The hub carries the turning shaft of a surgical instrument on a fixed spindle. Distances run forward from the rear face of the spindle's disc.
The disc's front face is at 2.5 mm, with twelve dimples on a 6.7 mm radius for two 2.5 mm balls on springs 2.4 mm across and about 5.1 mm long when loaded. The spindle's nose is 8.97 mm across to 14 mm and 6.97 mm to 22.5 mm, with an O-ring at 16 to 17.3 mm and a groove, 6.3 mm across, at 10.9 to 12.5 mm for a 1.5 mm retaining clip. A tube, 10 mm outside with an 8.2 mm socket, is joined at 29 mm. A water port with an M5 × 0.5 stem, necked to 4.3 mm under a 4 × 1 mm O-ring, enters from the side at 22.5 mm. The knob's bore is 18 mm. The shaft pulls forward with up to 900 N. Water, steam at 134 °C; 1,500 a year.

The tube is welded on, so I choose 304 stainless, turned from bar and then milled and drilled. Both bearings, 9.0 and 7.0 mm, are bored in one chucking so that they line up. A cone between them leads the O-ring in.

The front neck is 10 mm across, with an 8.15 mm register 1 mm long. A butt weld right through it leaves no crevice.

The clip's slot is cut round a web 6.5 mm wide. About 43 mm² of metal remains there, so 900 N gives some 20 MPa of direct stress. Two holes, 2.6 mm across and 7 mm deep, take the balls and springs. They drain through 1.5 mm cross holes into a shallow gutter.

One flat, 8.2 mm from the axis, runs the full length. It seats the port, whose O-ring has a 5.9 mm counterbore, and drains the space under the knob.

The model, in FreeCAD:

```python
"""Hub. X runs rearward from the rear face of the spindle's disc, so the brief's forward distances are negative here."""

import FreeCAD as App
import Part
from FreeCAD import Vector

SHAFT_D = 10
EDGE = 0.3  # chamfer of turned ends
REGISTER_D = 8.15
REGISTER_L = 1
PORT_X = -22.5
PORT_M = 5
SEAT_Z = 8.2
PORT_GLAND_D = 5.9
PORT_GLAND_L = 1.2
DISC_GAP = 0.3
KNOB_PLAY = 0.1
DISC_T = 2.5
BEARING_D, BEARING_TO, JOURNAL_D, JOURNAL_TO = 9, -14, 7, PORT_X
HUB_D, HUB_TO, HUB_NECK_TO, HUB_BORE = 18, -27, -29, 6.6
RETAINER_X = -11
RETAINER_T = 1.5
RETAINER_PLAY = 0.05
WEB_W = 6.5
WEB_H = 6.2
WEB_R = 1.5
DETENT_R = 6.7
DETENT_HOLE = 2.6
DETENT_DEPTH = 7
DRAIN_D = 1.5
GUTTER_D = 17
HUB_X = -DISC_T - DISC_GAP
DRAIN_X = HUB_X - DETENT_DEPTH + DRAIN_D
GUTTER = (DRAIN_X - 1, DRAIN_X + 1)
HUB_END, HUB_SKIN = HUB_NECK_TO - REGISTER_L, HUB_D - KNOB_PLAY
HUB_FRONT = [(HUB_END, REGISTER_D - 0.4), (HUB_END + 0.2, REGISTER_D), (HUB_NECK_TO, REGISTER_D), (HUB_NECK_TO, SHAFT_D), (HUB_TO - 0.5, SHAFT_D), (HUB_TO, SHAFT_D + 1),
             (HUB_TO, HUB_SKIN - 2 * EDGE), (HUB_TO + EDGE, HUB_SKIN)]
HUB_INSIDE = [(HUB_X, BEARING_D + 2 * EDGE), (HUB_X - EDGE, BEARING_D), (BEARING_TO - 0.4, BEARING_D), (BEARING_TO - 0.4, JOURNAL_D + 0.6), (BEARING_TO - 1.2, JOURNAL_D),
              (JOURNAL_TO - 3, JOURNAL_D), (JOURNAL_TO - 3, HUB_BORE)]  # the cone leads the seal in


def turned(outline):
    """A solid of revolution about X from (place, diameter) pairs."""
    points = [Vector(place, d / 2, 0) for place, d in outline]
    face = Part.Face(Part.makePolygon(points + points[:1]))
    return face.revolve(Vector(0, 0, 0), Vector(1, 0, 0), 360)


def groove(start, end, d):
    return turned([(start, d), (start, 2 * HUB_D), (end, 2 * HUB_D), (end, d)])


hub = turned([(HUB_END, HUB_BORE), *HUB_FRONT, (HUB_X - EDGE, HUB_SKIN), (HUB_X, HUB_SKIN - 2 * EDGE), *HUB_INSIDE])
hub = hub.cut(groove(*GUTTER, GUTTER_D))

# seat of the port, and a drain under the knob from end to end
hub = hub.cut(Part.makeBox(4 * HUB_D, 2 * HUB_D, HUB_D, Vector(-2 * HUB_D, -HUB_D, SEAT_Z)))

# slot of the retainer, round three sides of a web
slot_w = RETAINER_T + RETAINER_PLAY
web = Part.makeBox(slot_w, WEB_W, 2 * HUB_D, Vector(RETAINER_X - slot_w, -WEB_W / 2, WEB_H - 2 * HUB_D))
web = web.makeFillet(WEB_R, [e for e in web.Edges if abs(e.tangentAt(e.FirstParameter).x) > 0.9])
slot = Part.makeCylinder(HUB_D, slot_w, Vector(RETAINER_X - slot_w, 0, 0), Vector(1, 0, 0)).cut(web)
hub = hub.cut(slot)

for side in (1, -1):  # the springs' holes drain into the gutter
    detent = Part.makeCylinder(DETENT_HOLE / 2, DETENT_DEPTH, Vector(HUB_X, side * DETENT_R, 0), Vector(-1, 0, 0))
    drain = Part.makeCylinder(DRAIN_D / 2, HUB_D - 2 * DETENT_R, Vector(DRAIN_X, side * DETENT_R, 0), Vector(0, side, 0))
    hub = hub.cut(detent).cut(drain)

port = Vector(PORT_X, 0, SEAT_Z)
hub = hub.cut(Part.makeCylinder(PORT_M / 2, SEAT_Z, port, Vector(0, 0, -1)))
hub = hub.cut(Part.makeCylinder(PORT_GLAND_D / 2, PORT_GLAND_L, port, Vector(0, 0, -1)))

result = hub.removeSplitter()
Part.show(result)
```
